Fitters set each joint of our robot arm to zero by eye, and for that we need a small pointer. Nine go on every arm, so 3600 a year.

It sits on a flat bed at least 22.5 mm wide with two M4 threads 10 mm apart, the pair lying across the pointing direction. M4 button-head screws, with heads 7.6 across, hold it. In most places a second pointer of the same kind faces it across the joint, with the two screw lines 32.5 mm apart. The tips must come within 5 mm of each other and never touch. Elsewhere it points at a notch, a hole or an engraved line.

It carries no load, but it gets coolant, and hands brush against it.

A flat arrow does the whole job, so it is laser cut from 2 mm mild steel, deburred and blackened.

The foot is 22 mm wide: the screw heads reach 5 + 3.8 = 8.8 mm from the middle, which leaves 2.2 mm beside each, and the piece still fits the 22.5 mm bed. From there it narrows to a point. All corners have a radius of 1 mm so that they don't cut hands. This also blunts the tip, which ends 14.8 mm from the screw line instead of at the sharp 16. Two facing pointers therefore leave 32.5 − 2 x 14.8 = 3 mm, within the 5 asked and with no risk of touching.

The holes are 4.5 mm, which gives the M4 screws a little play for lining up the tips before they are tightened.

The part in FreeCAD (millimetres):

```python
"""Zero pointer."""

import FreeCAD as App
import Part
from FreeCAD import Vector

CLEAR = {3: 3.4, 4: 4.5, 5: 5.5, 6: 6.6, 8: 9, 10: 11, 12: 13.5, 16: 17.5, 20: 22}
POINTER_PITCH = 10
POINTER_TIP = 16
POINTER_T = 2
UP = Vector(0, 0, 1)

POINTER_HOLES = [(0, POINTER_PITCH / 2), (0, -POINTER_PITCH / 2)]


def polygon(points, corner, thickness):
    """A plate from a polygon with round corners."""
    at = [Vector(x, y, 0) for x, y in points]
    blank = Part.Face(Part.makePolygon(at + at[:1])).extrude(UP * thickness)
    upright = [e for e in blank.Edges if abs(e.CenterOfMass.z - thickness / 2) < 1e-6]
    return blank.makeFillet(corner, upright)


def zero_pointer():
    plate = polygon([(-6, -11), (5, -11), (8, -4), (POINTER_TIP, 0), (8, 4), (5, 11), (-6, 11)], 1, POINTER_T)
    for x, y in POINTER_HOLES:
        plate = plate.cut(Part.makeCylinder(CLEAR[4] / 2, POINTER_T + 2, Vector(x, y, -1)))
    return plate


result = zero_pointer()
Part.show(result)
```
